A band behind the head presses two pods to the temples. Each arm of the band needs a spring inside its plastic core.

- The spring follows the core's line, all in one plane: up to 12.5 mm straight in the housing, an arc of radius 38 mm through 30°, 2 mm straight, an arc of radius 235 mm through 12° the same way, then up to 7 mm straight in the pod.
- The core can spare a channel 1.2 mm wide.
- The temple bears on the pod 88 mm ahead of the housing's end. Moved out by 22 mm there, the spring alone should press with at least 1 N.
- It must also stand 27 mm.
- It is worn for hours at a time, and sweat may reach it.
- 60,000 a year, left and right.

Held open for hours, the spring must not creep, and sweat rules out plain carbon steel. That leaves stainless spring steel, here 301 wire.

The diameter follows from the force. A 1.1 mm wire has a bending stiffness of about 13,700 N·mm². Along this path the pod then moves about 18 mm per newton, so 22 mm gives 1.2 N. A 1.0 mm wire would give 0.85 N and miss the target.

The stress is highest at the housing: 1.2 x 88 / 0.131 = about 800 MPa. At 27 mm it rises to about 1,000 MPa, which hard-drawn wire of this size can bear; a cycling test should confirm it.

The ends stop 0.7 mm short of the straights, so they stay inside the core. Since both bends lie in one plane, the wire can be turned over, and one bent shape serves left and right.

CAD program (CadQuery, mm):

```python
"""Spring wire. The band's spring: 1.2 N at the temple (800 MPa) when each pod is moved out by 22 mm; the core adds 0.3 N moist and 0.8 N dry"""

import math

import cadquery as cq

END = 48
ARM_BENDS, ARM_STRAIGHT = ((38, 30), (235, 90 - END - 30)), 2  # radius and angle
SPRING_D = 1.1
SPRING_SHORT = 0.7
ROOT_L = 12.5
TENON_L = 7

ROOT_WAY = cq.Vector(math.cos(math.radians(END)), -math.sin(math.radians(END)), 0)


def chord(radius, angle, heading):
    """From start to end of a clockwise arc that sets out along heading."""
    length = 2 * radius * math.sin(math.radians(angle / 2))
    way = math.radians(heading - angle / 2)
    return length * math.cos(way), length * math.sin(way)


def core_line(before, after):
    """The core's middle as it lies flat, from the housing's end, run on into its two tenons."""
    (shoulder, first), (sweep, second) = ARM_BENDS
    return (
        cq.Workplane("XY")
        .moveTo(-before * ROOT_WAY.x, -before * ROOT_WAY.y)
        .polarLine(before, -END)
        .tangentArcPoint(chord(shoulder, first, -END))
        .polarLine(ARM_STRAIGHT, -END - first)
        .tangentArcPoint(chord(sweep, second, -END - first))
        .polarLine(after, -END - first - second)
    )


before = ROOT_L - SPRING_SHORT
after = TENON_L - SPRING_SHORT

start = cq.Plane(origin=ROOT_WAY * -before, xDir=(0, 0, 1), normal=ROOT_WAY)

result = cq.Workplane(start).circle(SPRING_D / 2).sweep(core_line(before, after))
```
